Where the robot's column rises from its shoulder there is a raw joint. Design a collar that hides it and looks finished.

Datum: the column's axis, on the shoulder's flat top. The column is 156 mm square with 44 mm corner radii and passes through. A flat trim plate, 204 mm square with 52 mm corners, is bonded on top of the collar, with its underside 33 mm up.

The filler's screw cap is close by: 56 mm across, centred 102 mm to the left and 125 mm behind, from 10 to 28 mm up. Below it, the filler pipe's rubber grommet has a lip on the shoulder, 57 mm across and 2 mm high. A lamp, 41 mm across, stands 113 mm to the left and 145 mm ahead.

The shoulder is 3 mm plastic, may be drilled, and is reached from below before it goes onto the robot. No screws may show. Hands and disinfectant cloths touch the collar, but it carries no load. 200 a year.

A visible ring with hidden fixings and soft edges suits a moulding. The doubt is the tool: 200 a year must pay for it. So the shape opens straight up and down, without slides, with 1.5 degrees of draft on the walls and the parting line at the lower rim. ABS gives a good surface and stands wiping.

The collar is 224 mm square at its foot. That fits the trim plate plus a 10 mm rounded top edge.

The filler sets the corner radius. With 62 mm corners, 1.5 mm stays free beside the cap and 0.8 mm beside the grommet's lip. With 50 mm corners they would collide.

The wall is 3 mm. The top opening is 157 mm square, which leaves 0.5 mm round the column.

Four hollow bosses stand 94 mm from the axis, in the middle of each side, between column and outer wall. They take M4 inserts, screwed from under the shoulder. Their cores run up to the top wall, so there is no solid lump. The boss's own wall is still 2.7 mm thick there, 90% of the top wall where about 60% is the usual limit, so a shallow sink mark may form. The trim plate covers it.

Bosses and cores have 0.6 degrees of draft. The seats for the inserts, 8 mm deep, and the 3 mm edge of the top opening are straight; faces that short still release.

The part in FreeCAD (millimetres):

```python
"""Collar."""

import FreeCAD as App
import Part
from FreeCAD import Vector
from math import cos, radians, sin, tan

WALL = 3
DRAFT = tan(radians(1.5))
COLLAR_W, COLLAR_R, COLLAR_H, COLLAR_EDGE = 224, 62, 33, 10
COLLAR_SCREW = 94
COLUMN_W = 156
COLUMN_R = 44


def ring(r, count, z=0):
    return [Vector(r * cos(radians(360 * k / count)), r * sin(radians(360 * k / count)), z) for k in range(count)]


def rounded_square(width, r, z):
    h = width / 2
    c = h - r
    d = r * sin(radians(45))
    edges = [
        Part.LineSegment(Vector(h, -c, z), Vector(h, c, z)),
        Part.Arc(Vector(h, c, z), Vector(c + d, c + d, z), Vector(c, h, z)),
        Part.LineSegment(Vector(c, h, z), Vector(-c, h, z)),
        Part.Arc(Vector(-c, h, z), Vector(-c - d, c + d, z), Vector(-h, c, z)),
        Part.LineSegment(Vector(-h, c, z), Vector(-h, -c, z)),
        Part.Arc(Vector(-h, -c, z), Vector(-c - d, -c - d, z), Vector(-c, -h, z)),
        Part.LineSegment(Vector(-c, -h, z), Vector(c, -h, z)),
        Part.Arc(Vector(c, -h, z), Vector(c + d, -c - d, z), Vector(h, -c, z)),
    ]
    return Part.Wire([e.toShape() for e in edges])


def drafted(width, r, height, draft=DRAFT):
    """A rounded square that narrows upward."""
    sections = [rounded_square(width - 2 * h * draft, r - h * draft, h) for h in (0, height)]
    return Part.makeLoft(sections, True, True)


def collar_body(inset):
    height = COLLAR_H - inset
    body = drafted(COLLAR_W - 2 * inset, COLLAR_R - inset, height)
    top = [e for e in body.Edges if e.CenterOfMass.z > height - 0.01]
    return body.makeFillet(COLLAR_EDGE - inset, top)


def collar_room():
    """The collar's hollow, less four cored bosses, and the column's opening."""
    high = COLLAR_H - WALL
    up = Vector(0, 0, 1)
    points = ring(COLLAR_SCREW, 4)
    hollow = collar_body(WALL).cut([Part.makeCone(4.5, 4.8, high, p, up) for p in points])
    cores = [
        Part.makeCylinder(2.5, 8, p, up).fuse(Part.makeCone(2.4, 2.1, high, p, up))
        for p in points
    ]
    opening = Part.Face(rounded_square(COLUMN_W + 1, COLUMN_R + 0.5, high)).extrude(Vector(0, 0, WALL))
    return [hollow, opening] + cores


result = collar_body(0).cut(collar_room()).removeSplitter()
Part.show(result)
```
